Behind each wall nozzle of our air shower sits a holder that presses a 70 mm swivelling ball forward, so that it stays where it is aimed.

Take the ball's centre as datum, z toward the chamber.
- The panel's back is at z 29, round a 134 mm hole. Three M4 threads come through it on a 150 mm circle.
- The nozzle's front dish reaches back through that hole, from radius 66 at the panel to radius 56 at z 12.
- A plastic ring, 85.4 mm outside, sits on the ball with its rear face at z -12. It must be kept central.
- Behind it goes a wave washer, 79 x 71 mm and 4.2 mm high when free. It gives 30 N at 2.2 mm.
- Air enters the ball from behind, and the ball tilts 30 degrees.

Stiffener feet stand 86 mm to either side of the axis, and the filter's face is at z -34. The part sits in filtered air at 5 to 40 °C. Quantity: 6000 a year, twelve to a booth.

What matters here is depth. The washer gives 30 N at 2.2 mm, so its seat must lie at z -14.2, 43.2 mm behind the panel. The washer's rate is about 30 N / 2 mm = 15 N/mm, so half a millimetre of error changes the grip by some 7 N.

It is drawn from 0.8 mm stainless 304, which needs no coating in filtered air. There are two draws: a wide step that passes round the front dish, then a cup of 86 mm bore that centres the plastic ring with 0.3 mm of play a side.

The cup's inside corner has a radius of 3.5 mm. That leaves the floor flat out to radius 39.5, just where the washer ends; a larger bend would lift the washer's edge. The 67.4 mm opening clears the ball by 1.6 mm.

The flange is 165 mm across, 3.5 mm short of the stiffeners' feet on each side, and has three 4.5 mm holes for the M4 threads.

CAD program (OpenSCAD, mm):

```openscad
// Nozzle ring.

$fn = 180;

SKIN_T = 1;
THIN_T = 0.8;
CLEAR_4 = 4.5;  // clearance hole for M4
NOZZLE_D = 165;
NOZZLE_HOLE = 134;
NOZZLE_PCD = 150;
NOZZLE_STUDS = 3;
NOZZLE_SUNK = 30;
SOCKET_R = 33.7;
LINER_R = 43;
LINER_H = 12;
LINER_EDGE = 3.5;
WAVE_H = 2.2;
RING_STEP = [[LINER_R, 4], [62, 10]];

ARC_STEP = 10;  // largest angle between points of a bend
eps = 0.1;

seat = NOZZLE_SUNK - SKIN_T;
floor_z = -LINER_H - WAVE_H;

function reversed(list) = [for (i = [len(list) - 1 : -1 : 0]) list[i]];

// Unit normal to the left of the way from a to b
function left(a, b) = [a.y - b.y, b.x - a.x] / norm(b - a);

// Arc that rounds the corner b, on the sheet's face at depth d from the path
function bend(a, b, c, t, r, d) =
    let (
        la = left(a, b),
        lb = left(b, c),
        turn = atan2(la.x * lb.y - la.y * lb.x, la * lb),
        s = sign(turn),
        centre = b + s * (s > 0 ? r + t : r) * (la + lb) / (1 + la * lb),
        radius = s > 0 ? r + t - d : r + d,
        start = atan2(-s * la.y, -s * la.x),
        steps = ceil(abs(turn) / ARC_STEP)
    )
    [for (i = [0 : steps])
        let (angle = start + turn * i / steps)
        centre + radius * [cos(angle), sin(angle)]];

// One face of the folded sheet, at depth d to the left of the path
function face(path, t, r, d) =
    let (n = len(path))
    [
        path[0] + d * left(path[0], path[1]),
        for (k = [1 : n - 2]) each bend(path[k - 1], path[k], path[k + 1], t, r, d),
        path[n - 1] + d * left(path[n - 2], path[n - 1])
    ];

// Section of a folded sheet that lies to the left of the path; r is the inner radius.
module folded(path, t, r) {
    polygon(concat(face(path, t, r, 0), reversed(face(path, t, r, t))));
}

module bolt_circle(d, count, start = 0) {
    for (k = [0 : count - 1])
        rotate([0, 0, start + 360 * k / count])
            translate([d / 2, 0, 0])
                children();
}

module ring_section(inner = SOCKET_R, outer = NOZZLE_D / 2) {
    front = concat(
        [[inner, floor_z], [LINER_R, floor_z]],
        RING_STEP,
        [[NOZZLE_HOLE / 2 + 1, seat], [outer, seat]]
    );
    folded(reversed(front), THIN_T, LINER_EDGE);
}

difference() {
    rotate_extrude()
        ring_section();
    bolt_circle(NOZZLE_PCD, NOZZLE_STUDS, 90)
        translate([0, 0, seat - THIN_T - eps])
            cylinder(d = CLEAR_4, h = THIN_T + 2 * eps);
}
```
